- Protects cables where they enter the lower end of a vertical steel tube in a robot's waist.
- The tube has a 62 mm bore and is 70 mm outside. Its lower edge has only a 1.5 mm chamfer.
- Eight greased leads, 7 to 13 mm thick, come from a loose loop below and bend up into the tube. Together they are about 40 mm across.
- The tube turns 180° each way while the leads below stay put, so they rub and twist at the entry all day.
- Tube and liner are lowered together through a lip seal that fits the 70 mm tube.
- The liner must stay in without screws.
- One per robot, 150 robots a year.

Leads that rub on a steel edge wear through, so the entry needs a smooth, rounded lip. Acetal slides well on cable jackets and isn't harmed by grease. At 150 a year it is turned from tube stock.

The shank is 24 mm long and 0.15 mm larger than the tube's bore. This press fit alone won't surely keep it in: over 62 mm, acetal shrinks about 0.006 mm more than steel for each °C, so 25 °C of cooling undoes the fit, and creep undoes it sooner. So the shank has a groove 2.2 mm wide and deep, 12 mm above the tube's lower end, for a snap ring of 2 mm round spring wire, 64 mm across when free and with a gap of 8 mm. The groove leaves 3.9 mm of wall. The chamfer in the tube's mouth squeezes the ring as the liner is pressed in, and the ring then springs out into a groove in the tube's bore. That groove, 2.5 mm wide and 0.8 mm deep, with its middle 12 mm above the lower end, is asked of the tube's designer. A 1 mm taper over the shank's last 2 mm starts it. The liner's bore is 50 mm, which leaves about 5 mm round the bundle and a 6 mm wall.

The mouth stands 12 mm below the tube and covers its edge. Its inner rim is rounded to 7.5 mm radius, and the upper end of the bore to 3 mm. The mouth is 68 mm across, 2 mm less than the tube, but a free seal lip is itself 1 to 2 mm smaller than its shaft. That leaves at most 0.5 mm a side, and the mouth's lower outer edge goes in first; left square, it could nick or fold the lip. So that edge is rounded to 1 mm, and the mouth starts into the seal at 66 mm across, at least 1 mm a side inside the free lip. Between the two roundings, 0.5 mm of the 9 mm wall stays flat. The tube is then lowered centrally, with the lip greased.

CAD program (build123d, mm):

```python
"""Tube liner."""

import math
from build123d import *

TUBE_BORE = 62
LINER_BORE, LINER_SHANK, LINER_MOUTH, LINER_FIT = 50, 24, (68, 12, 7.5, 1), 0.15  # keeps the leads off the tube's lower edge; the mouth's diameter, height, inner rounding, and the outer one that enters the lip seal
LINER_GROOVE = (12, 2.2, 2.2)  # for a snap ring of 2 mm round wire: its middle above the tube's lower end, width, depth


def outline(corners, inset=0.0):
    """The face within rounded corners, or a circle, drawn in by inset."""
    if not isinstance(corners, list):
        return Face(Wire.make_circle(corners[2] - inset, Plane((corners[0], corners[1], 0))))
    points = [Vector(u, v) for u, v, _ in corners]
    hand = math.copysign(1, sum(a.cross(b).Z for a, b in zip(points, points[1:] + points[:1])))
    bends = []
    for k, (point, (_, _, r)) in enumerate(zip(points, corners)):
        into, out = (point - points[k - 1]).normalized(), (points[(k + 1) % len(points)] - point).normalized()
        turn = math.atan2(into.cross(out).Z, into.dot(out))
        inward = (out - into).normalized()
        point += inward * (inset * hand * math.copysign(1, turn) / math.cos(turn / 2))
        r = r and max(r - inset * hand * math.copysign(1, turn), 1)
        run = r * abs(math.tan(turn / 2))
        bends.append((point - into * run, point + inward * (r / math.cos(turn / 2) - r), point + out * run, out, r))
    edges = []
    for (start, middle, end, out, r), following in zip(bends, bends[1:] + bends[:1]):
        if (following[0] - end).dot(out) <= 0:
            raise ValueError(f"two corner radii overlap near {end}")
        if r:
            edges.append(Edge.make_three_point_arc(start, middle, end))
        edges.append(Edge.make_line(end, following[0]))
    return Face(Wire(edges))


def tube_liner_profile():
    """z = 0 on the tube's lower end."""
    r, bore_r, (mouth, height, rounding, nose) = (TUBE_BORE + LINER_FIT) / 2, LINER_BORE / 2, LINER_MOUTH
    middle, width, depth = LINER_GROOVE
    low, high = middle - width / 2, middle + width / 2
    groove = [(r, low), (r - depth, low), (r - depth, high), (r, high)]
    return [(bore_r, -height, rounding), (mouth / 2, -height, nose), (mouth / 2, 0), (r, 0), *groove, (r, LINER_SHANK - 2), (r - 1, LINER_SHANK), (bore_r, LINER_SHANK, 3)]


profile = tube_liner_profile()

points, corners = [Vector(corner[:2]) for corner in profile], []
for k, (u, v, r, *_) in enumerate((*corner, 0) for corner in profile):
    ends = [points[k] + (points[k] - points[j % len(points)]).normalized() * r for j in (k - 1, k + 1)]
    corners += [(end.X, end.Y, 0) for end in ends] if r < 0 else [(u, v, r)]
with BuildPart() as body:
    revolve(Plane.XZ * outline(corners), Axis.Z)

result = body.part
```
